Two cable conduits, each 24 mm across, run up the outside of a welding robot's lower arm, and we need something to hold them halfway.

The arm offers a milled pad, 114 mm along the arm and 69 mm wide at its middle, with 15 mm of aluminium under it. In front it runs out into the arm's rounded edge; its back edge is straight. The conduits run lengthwise, one above the other, with their centres 27 and 63 mm off the pad and 44 mm in from its back edge. Standard P-clips hold them: the tail is 14 mm wide, its M4 screw sits 21 mm to one side of the conduit's centre, and the face it is screwed to lies 14 mm from that centre.

Loops of up to 0.9 m hang from each clip and swing with the arm; allow 50 N in any direction. Expect spatter and dust. Quantity: 4,000 a year.

An angle does this: a foot on the pad and a leg that stands up beside the conduits. It is 4 mm DC01, cut by laser, rounded along the edges that the conduits can touch, folded once with an inner radius of 4 mm, tapped and powder coated.

With 50 N at each conduit the bend sees 50 × (63 + 27) = 4,500 N mm. On a section of 100 × 4 mm that is 17 MPa, so the sheet is ample and also deep enough for M4 threads.

The clip tails point toward each other, and their screws stand 48 and 42 mm up. In one line they would overlap, so the threads are 22 mm apart along the arm, which leaves 8 mm between the tails.

The foot is 56 mm long. Its two M6 holes, 60 mm apart, lie 46 mm from the heel, where a key reaches them past the clips. One side of the leg tapers toward the top.

The conduits pass 2 mm off the leg, which runs on up to 59 mm beyond their clips, so the swinging loops rub on its side edges. Left sharp from the laser, these could wear through to live wires, so they are rounded to 2 mm on the conduits' side. So is the top edge, which stands only 1 mm above the outer conduit. The blank is rounded while it is flat, and the rounding runs on through the bend and along the foot's sides.

The part in CadQuery (millimetres):

```python
"""Arm bracket.

The pad is z = 0. The leg's outer face is x = 0, 62 mm in from the pad's back edge; x runs toward that edge, and y down the arm from the pad's middle.
ARM_BRACKET_AT and ARM_BRACKET_Y give the bracket's place in the arm's own frame.
"""

import cadquery as cq

CLEARANCE = {3: 3.4, 4: 4.5, 5: 5.5, 6: 6.6, 8: 9, 10: 11, 16: 18}

ARM_BRACKET_AT, ARM_BRACKET_Y = (-38, 305), -127
ARM_BRACKET_BOLTS = [(ARM_BRACKET_AT[0] - 46, ARM_BRACKET_AT[1] + v) for v in (-30, 30)]

t, foot, height = 4, 56, 76
root, top = (-50, 50), (-15, 50)  # root, top: the leg's span along y; the bend's inner radius is t
holes = [(ARM_BRACKET_AT[0] - x, z - ARM_BRACKET_AT[1]) for x, z in ARM_BRACKET_BOLTS]
threads = [(-16, 48), (6, 42)]

profile = (
    cq.Workplane("XZ")
    .moveTo(2 * t, 0)
    .lineTo(foot, 0)
    .lineTo(foot, t)
    .lineTo(2 * t, t)
    .tangentArcPoint((t, 2 * t), relative=False)
    .lineTo(t, height)
    .lineTo(0, height)
    .lineTo(0, 2 * t)
    .tangentArcPoint((2 * t, 0), relative=False)
    .close()
)
outline = (
    cq.Workplane("YZ")
    .polyline([(root[0], 0), (root[1], 0), (top[1], height), (top[0], height), (root[0], 5 * t)])
    .close()
    .extrude(foot)
)
bracket = profile.extrude(root[1], both=True).intersect(outline)

# The conduits rub on the leg's side and top edges; the rounding runs on through the bend and along the foot's sides
bracket = (
    bracket.edges()
    .filter(lambda e: abs(e.Center().x - t) < 0.1 and e.Center().z > 2 * t + 0.1)
    .fillet(2)
)

bracket = bracket.cut(cq.Workplane("XY").pushPoints(holes).circle(CLEARANCE[6] / 2).extrude(t))
bracket = bracket.cut(cq.Workplane("YZ").pushPoints(threads).circle(4 / 2).extrude(t))

result = bracket
```
